A turbopump's shaft floats inside a fixed aluminium column, and this part is the core of its upper radial magnets. It must hold up to 14 N in any radial direction at a steady 0.55 A, acting on a 29 mm laminated journal that can move 0.1 mm before landing bearings catch it. The column's 59 mm bore ends upward at a 58 mm shoulder; from that shoulder, core and coils together may reach 4 mm up and 25 mm down. Eight coils of 140 turns, in 0.375 mm wire, sit 45° apart in four north-south pairs, in line with the position sensors above. A 1.8 mm sensor cable has to pass down outside the core. Expect fore-vacuum and 80 °C, and a run of 1,000 a year.

Lift from a small current decides this core. Eight poles, each 7 × 20 mm, face the journal across 0.25 mm, which still leaves 0.15 mm after a landing. At 0.55 A the field is μ0 · 140 · 0.55 / 0.25 mm = 0.39 T, and a pair of poles then pulls about 15 N.

The core is stamped from 0.35 mm M270-35A sheet, because solid iron would let eddy currents delay the control field. The sheets are bonded, then bore and outside are ground.

The poles are straight, with 4.5 mm openings between them for winding. Each slot takes 280 wires, 31 mm² of copper in about 82 mm².

Notches 4 mm wide behind the poles pass the cable, and a bar through one of them lines the poles up with the sensors. They leave 3.5 mm of iron beside each pole, where the field doubles to only 0.78 T.

The outside is 59.08 mm for a shrink fit. Over 60 K the aluminium outgrows the steel by 0.04 mm, so half the grip remains.

The model, in FreeCAD:

```python
"""Upper bearing core.

z = 0 is its lower face; its upper face, at z = 20, meets the column's shoulder.
The z of 128 in UPPER_BEARING is the lower face's height above the pump's underside.
"""

import FreeCAD as App
import Part
from FreeCAD import Vector

UPPER_BEARING = {"z": 128, "h": 20, "d": 59}
CORE_SHRINK = 0.08
RADIAL_GAP = 0.25
POLES = {"count": 8, "tooth": 7, "inner": 16, "outer": 24.5, "end_turns": 3.5}
NOTCH_W, NOTCH_FLOOR = 4, 26.5  # channels for the leads; 3.5 of iron stays for the flux
JOURNAL_D = 29
Z = Vector(0, 0, 1)


def polar(shape, count):
    return [shape.rotated(Vector(), Z, i * 360 / count) for i in range(count)]


def lead_notches(count, height):
    r = NOTCH_W / 2
    x = NOTCH_FLOOR + r
    end = NOTCH_FLOOR + 2 * NOTCH_W
    floor = Part.Arc(Vector(x, r, 0), Vector(NOTCH_FLOOR, 0, 0), Vector(x, -r, 0))
    sides = Part.makePolygon(
        [Vector(x, -r, 0), Vector(end, -r, 0), Vector(end, r, 0), Vector(x, r, 0)]
    )
    profile = Part.Face(Part.Wire([floor.toShape()] + sides.Edges))
    return polar(profile.extrude(Vector(0, 0, height)), count)


stock = 0
core = UPPER_BEARING

ring = Part.makeCylinder((core["d"] + CORE_SHRINK) / 2 + stock, core["h"])
ring = ring.cut(Part.makeCylinder(POLES["outer"], core["h"]))

# the bore's seam is turned away from the tooth
bore = Part.makeCylinder(JOURNAL_D / 2 + RADIAL_GAP - stock, core["h"])
bore = bore.rotated(Vector(), Z, 180)
tooth = Part.makeBox(
    NOTCH_FLOOR, POLES["tooth"], core["h"], Vector(0, -POLES["tooth"] / 2, 0)
)
tooth = tooth.cut(bore)

body = ring.multiFuse(polar(tooth, POLES["count"])).removeSplitter()
result = body.cut(lead_notches(POLES["count"], core["h"])).removeSplitter()
Part.show(result)
```
